Design the plate that carries the machine's name on the side of a robot's turning column. It sits on a flat, painted iron face with two M3 threads, 62 mm apart on a level line and 7 mm deep.

Measure from the midpoint between the threads. A raised web starts 45 mm to the right. To the upper left the face ends at a 45° edge that crosses the level and upright lines 60 mm out. Below, the face ends about 24 mm down, and to the upper right a boss stays at least 25 mm above the level line. Nothing loads the plate, but it lives in dust and gets wiped down. We build 300 machines a year, one plate each.

Two threads on a level line suggest a plain rectangle, and the sloping edge limits its upper left corner. At 70 × 40 mm that corner lies at 35 left and 20 up. The edge is at 25 up there, so the plate stays on the face. On the right it stops 10 mm short of the web, and at the bottom almost 4 mm inside the face.

I use 1 mm aluminium 5052-H32, which doesn't rust where wiping wears the paint. It carries no load, so nothing asks for more thickness. The blank is laser-cut, deburred, painted and then engraved. Corners have a 2 mm radius so that a cloth doesn't catch. Two 3.4 mm holes, 62 mm apart, leave 2.3 mm of metal to each end.

Paint alone would leave the plate blank, and a name printed on it would go where wiping wears the paint. So the name is laser-engraved through the paint and 0.1 mm into the aluminium. It reads "Six-axis industrial robot arm", in three centred lines 8 mm apart, with capitals 5 mm high in a plain sans serif. That takes about 30 × 21 mm, within the 50 × 30 mm in the middle that stay clear of the screw heads. The program models the blank and gives the lettering as a note for the laser.

The model, in build123d:

```python
"""Name plate."""

import math
from typing import NamedTuple
from build123d import *

Z = (0, 0, 1)
UP = (Align.CENTER, Align.CENTER, Align.MIN)
PITCH = {3: 0.5, 4: 0.7, 5: 0.8, 6: 1, 8: 1.25, 10: 1, 14: 1, 16: 2, 32: 1.5}  # M10, M14 and M32 are fine threads
CLEAR = {3: 3.4, 4: 4.5, 5: 5.5, 6: 6.6, 8: 9, 16: 18}


class Holes(NamedTuple):
    """A pattern of like holes. They start at the points and run against out; sunk: diameter and height of the room for a head."""
    at: list
    out: tuple
    d: float
    depth: float
    kind: str = "plain"  # plain, tapped or reamed
    through: bool = True
    sunk: tuple = ()


def clear(at, out, m, depth, sunk=()):
    return Holes(at, out, CLEAR[m], depth, sunk=sunk)


def polar(r, angle, centre=(0, 0)):
    return centre[0] + r * math.cos(math.radians(angle)), centre[1] + r * math.sin(math.radians(angle))


def circle(pcd, n, start=0, centre=(0, 0), skip=()):
    return [polar(pcd / 2, start + 360 * k / n, centre) for k in range(n) if k not in skip]


def on_z(z, places):
    return [(u, v, z) for u, v in places]


NAME_W = 70
NAME_H = 40
NAME_T = 1
NAME_PITCH = 62


def drill(*patterns):
    """Cuts the holes in the part that is being built; a blind thread or reamed seat has its drilled hole under it."""
    for holes in patterns:
        with Locations(*[Plane(p, z_dir=holes.out) for p in holes.at]):
            Hole(holes.d / 2, holes.depth + 0.01 * holes.through)
            if holes.kind == "tapped" and not holes.through:
                Hole((holes.d - PITCH[holes.d]) / 2, holes.depth + 2 * PITCH[holes.d])
            if holes.kind == "reamed" and not holes.through:
                Hole(round(holes.d - 0.2, 1) / 2, holes.depth + 1)
            if holes.sunk:
                Cylinder(holes.sunk[0] / 2, holes.sunk[1], align=UP, mode=Mode.SUBTRACT)


def rounded_box(w, h, r, at=(0, 0), plane=Plane.XY, angle=0):
    with BuildSketch(plane) as shape:
        with Locations(at):
            RectangleRounded(w, h, r, rotation=angle)
    return shape.sketch


NAME_HOLES = clear(on_z(NAME_T, circle(NAME_PITCH, 2)), Z, 3, NAME_T)

# After painting, a laser engraves the name 0.1 deep in the middle of the upper face:
# "Six-axis / industrial / robot arm", centred, sans serif, capitals 5 high, lines 8 apart
with BuildPart() as plate:
    extrude(rounded_box(NAME_W, NAME_H, 2), NAME_T)
    drill(NAME_HOLES)

result = plate.part
```
